Each ground-rolling disc beside a robot's paint spray turns on one fixed pin, held by a 10 mm thick arm with a 6.6 mm hole. The plastic hub on the pin has a 10.2 mm bore, is 11 mm long and needs about 0.5 mm of end play; its inner end is level with the disc's face towards the spray, where nothing may stand out more than 5 mm, and its other end runs against the arm. Paint, water and grit reach everything, a stone may push the disc with 150 N and a kerb with 125 N sideways at 49 mm from the axis, worn discs are changed with hand tools, and 400 pins are needed a year.

I turn the pin from 303 stainless: it resists wet paint and cuts cleanly. The journal is 10 mm in diameter and 11.5 mm long, which gives the hub its play. Its shoulder seats on the arm, so tightening the nut can't pinch the hub.

The head is 15 mm across and 3 mm thick and stands 3.25 mm beyond the disc. Two flats, 13 mm apart, hold it for a spanner. The M6 end passes through the arm and 9 mm beyond, enough for a lock nut.

A 4.6 mm relief, 2 mm long, lets the thread run out before the shoulder, and it is the weak spot. The kerb makes 125 × 49 = 6.1 N m. The shoulder stays closed only if the nut preloads it to about 3.4 kN, which is 205 MPa in the relief. Tightening also twists the relief with about 2.1 N m, at a thread friction of 0.15. That adds 111 MPa of shear and makes about 280 MPa in all. Soft 303 yields at about 240 MPa and would stretch, so the bar must be cold-drawn 303 with a yield of at least 500 MPa, which also covers the scatter of a torque wrench. The nut's torque must be set, and the side blow tested.

CAD program (CadQuery, mm):

```python
"""Disc pin."""

import cadquery as cq

DISC_HUB_L = 11
DISC_PIN_D = 10
DISC_PLAY = 0.25
ARM_T = 10
BOTH = (-1, 1)


def turned(*profile):
    """A body of revolution about z, from (diameter, z) corners."""
    return (
        cq.Workplane("XZ")
        .polyline([(d / 2, z) for d, z in profile])
        .close()
        .revolve(360, (0, 0), (0, 1))
    )


PIN_HEAD, PIN_FLATS, PIN_HEAD_T, PIN_THREAD, PIN_RELIEF_D, PIN_RELIEF_W = 15, 13, 3, 6, 4.6, 2
PIN_BACK, PIN_SHOULDER = -DISC_PLAY - PIN_HEAD_T, DISC_HUB_L + DISC_PLAY
PIN_TIP = PIN_SHOULDER + ARM_T + 9
PIN_END = [(PIN_RELIEF_D, PIN_TIP), (PIN_THREAD, PIN_TIP - (PIN_THREAD - PIN_RELIEF_D) / 2)]
PIN_BODY = [(DISC_PIN_D, PIN_SHOULDER), (DISC_PIN_D, -DISC_PLAY), (PIN_HEAD, -DISC_PLAY), (PIN_HEAD, PIN_BACK)]

pin = turned(
    (0, PIN_TIP),
    *PIN_END,
    (PIN_THREAD, PIN_SHOULDER + PIN_RELIEF_W),
    (PIN_RELIEF_D, PIN_SHOULDER + PIN_RELIEF_W),
    (PIN_RELIEF_D, PIN_SHOULDER),
    *PIN_BODY,
    (0, PIN_BACK),
)
flats = (  # spanner flats
    cq.Workplane("XY", origin=(0, 0, PIN_BACK))
    .pushPoints([(s * PIN_FLATS / 2 + s, 0) for s in BOTH])
    .rect(2, PIN_HEAD)
    .extrude(PIN_HEAD_T)
)

result = pin.cut(flats)
```
